- Carries a fixed axle along a robot's forearm so that a toothed belt can be tensioned and then locked.
- Datum: the axle's centre, on the machined floor.
- Axle: foot 44 mm across on top of the slide, two M5 threads 15 mm either side across the travel. Its screws come up through slots in the floor.
- Floor: a guide 25 mm wide and 2.5 deep runs from the axle toward the belt's far pulley and ends at 104, with corners of 10 mm radius. Round the axle the floor is faced to the same depth, 60 mm across. An M4 thread lies at 72.
- A fixed post, 11 mm across and 16.5 high, stands at 116 in the same direction.
- This belt pulls the axle toward the post, and another pulls it back less strongly. Allow 440 N net toward the post.
- Travel: 4 mm. Adjusted with hand tools from above, in a dry, closed space.

The post is there to push against, so the slide needs a screw that bears on it. I laser cut the slide from 3 mm S235 and bend one end up into a tab with an M4 thread, 11 mm above the floor. Turning the screw drives the axle away from the post and tightens the belt.

The strip is 24.5 mm wide, which leaves 0.5 mm in the guide, so the axle can't wander sideways. Under the axle it widens to a 44 mm disc that supports the whole foot.

A slot with 4 mm of travel passes the M4 at 72, which holds the long end down. That slot also weakens the strip. A push of 440 N at 9.5 mm above the sheet's middle makes 4,180 N mm. On 20 x 3 mm of steel that is 139 MPa, and the push itself adds 7, still below the 235 where it yields.

The tab stands 17 mm high. Zinc plating follows.

From 90 mm outward the strip is only 20 mm wide, bend and tab included, to fit the end of the guide. At the full 24.5, the corners of the bend would meet the 10 mm radii 0.65 mm before the middle of the travel, which would leave 1.35 of the 4 mm. With the slide fully toward the post, the guide is still 22.4 mm wide where the bend rises out of it. The flat 20 mm of sheet carries the same 139 MPa as at the slot. The bend is the weakest section: its inside radius of 3 mm raises the 139 by 1.29 times to 179, and the push makes it 186, still below 235.

CAD program (build123d, mm):

```python
"""Axle slide. It carries the axle in a guide of the floor; the screw in its tab bears on a post and tensions the belt."""

from collections import namedtuple
from math import radians, tan
from build123d import *

UP = (0, 0, 1)
FRONT = (-1, 0, 0)
NEAR = (0, -1, 0)
PITCH = {3: 0.5, 4: 0.7, 5: 0.8, 6: 1.0, 8: 1.25, 10: 1.5, 12: 1.75}
TAP_DRILL = {3: 2.5, 4: 3.3, 5: 4.2, 6: 5.0, 8: 6.8, 10: 8.5, 12: 10.2}
CLEAR = {3: 3.4, 4: 4.5, 5: 5.5, 6: 6.6, 8: 9.0, 10: 11.0, 12: 13.5}
POINT_ANGLE = 140
REAM_STOCK = 0.2
Holes = namedtuple("Holes", "name mouths way d depth tap blind head sink ream", defaults=(False, False, None, None, False))


def both_sides(places, z):
    return [(x, side * y, z) for x, y in places for side in (-1, 1)]


SHEET_T = 3
AXLE_FOOT_D = 44
AXLE_FOOT_T = 6
AXLE_SCREW_Y = 15
AXLE_HOLES = Holes("foot screws", both_sides([(0, AXLE_SCREW_Y)], 0), UP, 5, AXLE_FOOT_T, tap=True)
SLOT_TRAVEL = 4
SLIDE_W, SLIDE_SCREW_X, SLIDE_TAB_X, SLIDE_TAB_H, SLIDE_JACK_Z = 24.5, -72, -95, 17, 11  # the axle's slide, from the axle
SLIDE_STEP_X, SLIDE_TAB_W = -90, 20  # from the step outward it is narrower, to clear the round corners at the guide's end


def outline(corners, plane=Plane.XY):
    """A polygon on a plane; a third number rounds that corner."""
    with BuildSketch() as sketch:
        Polygon(*[c[:2] for c in corners], align=None)
        for u, v, r in (c for c in corners if len(c) > 2):
            fillet(sketch.vertices().sort_by_distance((u, v, 0))[0], r)
    face = sketch.sketch.face()
    return plane * (face if face.normal_at().Z > 0 else -face)


def drill_size(holes):
    return TAP_DRILL[holes.d] if holes.tap else round(holes.d - REAM_STOCK, 1) if holes.ream else holes.d


def drilled_depth(holes):
    """How far the drill's full diameter goes: three pitches past a blind thread, and a little past a reamer."""
    return holes.depth + (0 if not holes.blind else 3 * PITCH[holes.d] if holes.tap else 1.5 if holes.ream else 0)


def drill(*sets):
    for holes in sets:
        r, core, end = holes.d / 2, drill_size(holes) / 2, drilled_depth(holes)
        mouth = [(0, 0), (r, 0)]
        if holes.head:
            mouth = [(0, 0), (holes.head[0] / 2, 0), (holes.head[0] / 2, holes.head[1]), (r, holes.head[1])]
        if holes.sink:
            mouth = [(0, -0.2), (holes.sink / 2 + 0.2, -0.2), (r, holes.sink / 2 - r)]
        tip = [(core, holes.depth), (core, end), (0, end + core / tan(radians(POINT_ANGLE / 2)))] if holes.blind else [(0, holes.depth)]
        cutter = Solid.revolve(outline([*mouth, (r, holes.depth), *tip], Plane.XZ), 360, Axis.Z)
        with Locations(*[Plane(m, z_dir=holes.way).location for m in holes.mouths]):
            add(cutter, mode=Mode.SUBTRACT)


SLIDE_JACK = Holes("tensioning screw", [(SLIDE_TAB_X, 0, SLIDE_JACK_Z)], FRONT, 4, SHEET_T, tap=True)


def slide_plan():
    with BuildSketch() as plan:
        Circle(AXLE_FOOT_D / 2)
        Rectangle(-SLIDE_STEP_X, SLIDE_W, align=(Align.MAX, Align.CENTER))
        fillet(plan.vertices().group_by(Axis.X)[1], 6)
        with Locations(*AXLE_HOLES.mouths):
            Circle(CLEAR[5] / 2, mode=Mode.SUBTRACT)
        with Locations((SLIDE_SCREW_X, 0)):
            SlotCenterToCenter(SLOT_TRAVEL, CLEAR[4], mode=Mode.SUBTRACT)
    return plan.sketch


def turned_down(u, thickness, drop, start):
    """The section of a flange bent down from a sheet on z = 0, its inside at u, with a bend radius of one thickness."""
    return [(start, 0), (u, 0, thickness), (u, thickness - drop), (u + thickness, thickness - drop), (u + thickness, thickness, 2 * thickness), (start, thickness)]


with BuildPart() as slide:
    extrude(slide_plan(), SHEET_T)
    tab = turned_down(-SLIDE_TAB_X, SHEET_T, SLIDE_TAB_H, -SLIDE_TAB_X - 2 * SHEET_T)
    extrude(outline(tab, Plane((0, 0, SHEET_T), FRONT, NEAR)), SLIDE_TAB_W / 2, both=True)
    drill(SLIDE_JACK)

result = slide.part
```
